- Purpose: closes a float's hollow shell and latches the float into a pool robot's handle. One finger must free it.
- Datum: the handle's pivot; x along the arms, y outward from the middle, z across, in mm.
- Shell: ASA, 2 mm wall, mouth at y 68.5. Corners (186.2, 0), (243.5, ±67.9) and (271.5, 0) in x and z, radii 18.4, 8.4 and 58.4, with a groove of 50 diameter about (281, 0). The joint must be permanent.
- The float stops against a wall at y 66.5. A slot 16 wide across z leads through it, from x 222 to 240.
- Beyond the wall lies the grip, open at x 222. A cross rib at y 45 to 46.8 reaches that edge.
- Between rib and wall, a lengthwise rib also reaches x 222.
- Load: about 7 N of lift, and knocks.
- Pool water to 5 m. 40,000 a year.

A permanent joint to an ASA shell means welding, so the cap is ASA as well, injection moulded.

- The plate is 2 mm thick and follows the shell's outline, so it fills the gap between shell and wall. A 3 mm high rim, 1.6 mm thick, fits inside the shell's wall with 0.1 mm of play and centres it for the weld.
- A springy prong, 2.2 mm thick and 12 mm wide at the root, passes through the slot. Its hook drops 1 mm behind the cross rib, with 0.3 mm of play.
- Lifting it by 1 mm over a length of 21.8 mm strains the root by 3 x 2.2 x 1 / (2 x 21.8²) = 0.7 %, which ASA stands many times.
- Once lifted, the hook rides out on the lengthwise rib, so the finger can let go and pull the float.
- The hook is undercut, so the mould has one small slide.

CAD program (CadQuery, mm):

```python
"""Float cap. Welded into the shell. Its prong clicks behind a rib of the grip; lifting the prong lets the float out.

The origin is the brief's, but outward is -y here: the brief's y 66.5 lies at -66.5.
"""

import cadquery as cq

DRAFT = 0.6  # degrees, on the prong's two flanks; the plate and the rim are square
SLEEVE = [(171, 0, 30), (247, -90, 20), (284, 0, 70), (247, 90, 20)]
SLEEVE_Y = 62
GRIP_X = (187, 222)
CATCH_Y = 45
SLEEVE_FLOOR = SLEEVE_Y + 4.5  # inside of a sleeve's end wall, which carries the robot's weight into the grip
FLOAT_INSET, FLOAT_Y = 11.6, SLEEVE_FLOOR + 2
FLUTE_X = 281
FLUTE_D = 54


def section(h0, h1, inset):
    """The sleeve's outline, moved inward and cleared for the flute, from y -h0 to -h1."""
    plane = cq.Workplane("XZ", origin=(0, -h0, 0))
    shrink = FLOAT_INSET + inset
    body = plane.polyline([(x, z) for x, z, _ in SLEEVE]).close().offset2D(-shrink).extrude(h1 - h0)
    for (_, _, radius), side in zip(SLEEVE, ("<X", "<Z", ">X", ">Z")):
        body = body.edges(f"|Y and {side}").fillet(radius - shrink)
    flute = plane.moveTo(FLUTE_X, 0).circle((FLUTE_D - 3.8) / 2 + inset).extrude(h1 - h0)
    return body.cut(flute)


x, face = GRIP_X[1] + 0.3, CATCH_Y - 0.3
prong = [(x, 1 - FLOAT_Y), (x + 2.2, 1 - FLOAT_Y), (x + 1.9, 9 - face), (x + 0.6, 9 - face), (x + 0.2, 4 - face), (x - 1.3, 0.8 - face), (x - 1.3, -face), (x, -face)]

plate = section(FLOAT_Y - 2, FLOAT_Y, 0)
rim = section(FLOAT_Y, FLOAT_Y + 3, 2.1).cut(section(FLOAT_Y, FLOAT_Y + 3, 3.7))
flanks = cq.Workplane("ZX", origin=(x, -FLOAT_Y, 0)).rect(12, 20).extrude(FLOAT_Y - 30, taper=DRAFT)
catch = cq.Workplane("XY").polyline(prong).close().extrude(7, both=True).intersect(flanks)

result = plate.union(rim).union(catch)
```
